Six of these hold the light plastic canopy of a spraying drone to the frame plate inside it.

- Datum: the line where the canopy's inner face crosses the level of the plate's underside. The plate's edge stops 8 mm short of it at two of the brackets and about 15 mm short at the other four, and the foot bridges that gap.
- Plate: 2.5 mm thick, with two 3.4 mm holes 23 mm inboard of the datum and 10 mm apart. M3 × 6 screws come down through them.
- Canopy wall: 2.3 mm thick. It runs down from the datum, leaning outward 4° from upright. Its 3.4 mm hole lies 13.2 mm down the wall, midway between the plate's holes, and takes an M3 × 6 screw from outside.
- Room: a rubber seal starts 19 mm under the plate.
- Load: a share of the 0.3 kg canopy, rotor wash, and hands that tug at it.
- The canopy comes off at every service, so its screw is turned often. No loose nut can be reached.
- Rain, dust and crop chemicals.
- 1,800 a year.

Two faces at 94° and three threads are all that is needed, so this is a bent strip: laser-cut 5052-H32, 3.04 mm thick and 20 mm wide. This alloy bends at an inside radius of 3.2 mm, about its own thickness, where 6061-T6 would be likely to crack.

The thickness comes from the threads. With no room for nuts, all three holes are tapped M3 in the sheet, and 3.04 mm gives six turns. They are drilled and tapped after bending, so the bend's tolerance does not shift the canopy's hole.

The leg leans out 4° with the wall and lies flat on it; a square leg would pull a dent into the plastic. At 18 mm it ends just above the seal. The foot is 30 mm long, which leaves 5.5 mm beyond its holes.

CAD program (FreeCAD, mm):

```python
"""Canopy bracket, drawn upside down: the origin is the middle of the datum line, x points outward and z down from the plate."""

import math
import FreeCAD as App
import Part
from FreeCAD import Vector

FRAME_H = 23                    # the plate's underside, above the level that CANOPY_SCREW_Z is measured from
SHELL_WALL = 2.3
SHELL_DRAFT = 4
CANOPY_SCREW_Z = 10
BRACKET_T, BRACKET_BEND, BRACKET_W = 3.04, 3.2, 20
BRACKET_FOOT, BRACKET_LEG = 30, 18
BRACKET_HOLES = [(-23, -5), (-23, 5)]


def sin(angle):
    return math.sin(math.radians(angle))


def cos(angle):
    return math.cos(math.radians(angle))


def tan(angle):
    return math.tan(math.radians(angle))


def round_corner(shape, corner, radius):
    """Rounds the edge whose middle is at the corner."""
    edges = [e for e in shape.Edges if e.CenterOfMass.distanceToPoint(corner) < 0.001]
    return shape.makeFillet(radius, edges)


CANOPY_BRACKET_HOLE = [((FRAME_H - CANOPY_SCREW_Z) / cos(SHELL_DRAFT) + SHELL_WALL * tan(SHELL_DRAFT), 0)]
width = BRACKET_W
foot = BRACKET_FOOT
leg = BRACKET_LEG
foot_holes = BRACKET_HOLES
leg_holes = CANOPY_BRACKET_HOLE
leg_hole_d = 3

lean, t = Vector(sin(SHELL_DRAFT), 0, cos(SHELL_DRAFT)), BRACKET_T
heel = -t * tan((90 - SHELL_DRAFT) / 2)
top, inward = lean * leg, Vector(-lean.z, 0, lean.x) * t

section = [Vector(-foot, 0, 0), Vector(0, 0, 0), top, top + inward, Vector(heel, 0, t), Vector(-foot, 0, t)]
face = Part.Face(Part.makePolygon(section + section[:1]))
bracket = face.translated(Vector(0, -width / 2, 0)).extrude(Vector(0, width, 0))
bracket = round_corner(bracket, Vector(0, 0, 0), BRACKET_BEND + t)
bracket = round_corner(bracket, Vector(heel, 0, t), BRACKET_BEND)

holes = [Part.makeCylinder(3 / 2, t, Vector(x, y, 0)) for x, y in foot_holes]
holes += [Part.makeCylinder(leg_hole_d / 2, t, lean * x + Vector(0, y, 0), inward) for x, y in leg_holes]

result = bracket.cut(holes)
Part.show(result)
```
